This part joins a servo motor to the top of a strain wave reducer and centres the turning plate that carries the robot's column. Take the reducer's top face as datum. The reducer is 138 mm across, with a pilot 100 mm in diameter and 3 mm high that has an O-ring in its top. Twelve M6 screws on a 125 mm circle come up through it into the plate, which has a 90 mm bore and is 20 mm thick. The motor's face must sit 18 mm above the datum, inside that bore. The motor has a 60 mm square flange, a 50 mm pilot and four M5 holes on a 70 mm circle. The joint passes 143 N m of peak torque and about 50 N m of standing tilt. When the robot's arm brakes at its drive's peak of 360 N with the lift at its top, 0.435 m above the joint, that adds about 157 N m of tilt. The motor's shaft has its own seal, but reducer grease must not leak out past either face. We need 300 a year.

Every fit shares one axis, so I turn the part from C45 and drill it afterwards. Nickel plating keeps rust off the fits.

The rim is 138 mm across and 8 mm thick, with twelve 6.6 mm holes, and is clamped between reducer and plate. A boss 10 mm high and 89.98 mm across centres the plate and brings the motor's face to 18 mm. The 50 mm bore takes the motor's pilot.

Underneath, a recess 100 mm wide and 3.05 mm deep fits over the reducer's pilot. Its flat floor closes on the O-ring there. In a recess only as deep as the pilot is high, a pilot a few hundredths too high would hold the rim off the reducer. The depth may run from 3.05 to 3.1 mm; the O-ring, which a 3 mm recess would squeeze by 0.3 mm, then keeps 0.25 to 0.2 mm. A groove 1.2 mm deep in the top face takes a 1.5 mm O-ring under the motor, inside the screw circle.

The four M5 threads are 9.5 mm deep. With their drill points they end about 3 mm short of the recess, so grease cannot climb through them.

The part in CadQuery (millimetres):

```python
"""Motor flange."""

import math
import cadquery as cq

LEAD_IN = 0.5
SLIP = 0.02  # off the diameter of a spigot or shaft that is pushed in by hand
M5, M5_PITCH = 5, 0.8
M6_CLEARANCE = 6.6
SERVO_PILOT = 50
SERVO_PCD = 70
SERVO_THREAD = 9.5
REDUCER_D = 138
REDUCER_PCD = 125
REDUCER_SCREWS = 12
REDUCER_PILOT = 100
REDUCER_PILOT_H = 3
PILOT_GAP = 0.05  # over the reducer's pilot, so that the rim seats first; at most 0.1, for the O-ring's squeeze
FLANGE_T, FLANGE_BOSS, FLANGE_BOSS_H = 8, 90, 10  # motor flange
MOTOR_O_RING = (54, 1.5)
O_RING_SQUEEZE = 0.3


def tapped_hole(m, pitch, depth):
    """A blind tapped hole with its drill point, down from the origin."""
    r, drill_r = m / 2, round(m - pitch, 1) / 2
    drilled = depth + 2 * pitch
    tip = drilled + drill_r / math.tan(math.radians(70))
    return (
        cq.Workplane("XZ")
        .polyline([(0, 0), (r, 0), (r, -depth), (drill_r, -depth), (drill_r, -drilled), (0, -tip)])
        .close()
        .revolve(360, (0, 0), (0, 1))
        .val()
    )


top = FLANGE_T + FLANGE_BOSS_H

# flange and boss, with the servo's pilot bore
part = (
    cq.Workplane("XY")
    .circle(REDUCER_D / 2)
    .extrude(FLANGE_T)
    .faces(">Z")
    .workplane()
    .circle((FLANGE_BOSS - SLIP) / 2)
    .extrude(FLANGE_BOSS_H)
    .faces(">Z")
    .workplane()
    .hole(SERVO_PILOT)
    .faces(">Z")
    .edges()
    .chamfer(LEAD_IN)
)

# recess for the reducer's pilot
part = (
    part.faces("<Z")
    .workplane()
    .hole(REDUCER_PILOT, REDUCER_PILOT_H + PILOT_GAP)
    .faces("<Z")
    .edges(cq.selectors.RadiusNthSelector(0))
    .chamfer(LEAD_IN)
)

# bolt circles, whose holes straddle the axes
part = (
    part.faces("<Z")
    .workplane()
    .polarArray(REDUCER_PCD / 2, 180 / REDUCER_SCREWS, 360, REDUCER_SCREWS)
    .hole(M6_CLEARANCE)
)
servo_hole = tapped_hole(M5, M5_PITCH, SERVO_THREAD)
part = (
    part.copyWorkplane(cq.Workplane("XY", origin=(0, 0, top)))
    .polarArray(SERVO_PCD / 2, 45, 360, 4)
    .eachpoint(lambda loc: servo_hole.moved(loc), useLocalCoordinates=True, combine="cut")
)

# O-ring groove
inner, cord = MOTOR_O_RING[0] / 2, MOTOR_O_RING[1]
part = (
    part.copyWorkplane(cq.Workplane("XY", origin=(0, 0, top)))
    .circle(inner + 1.4 * cord)
    .circle(inner)
    .cutBlind(-(cord - O_RING_SQUEEZE))
)

result = part
```
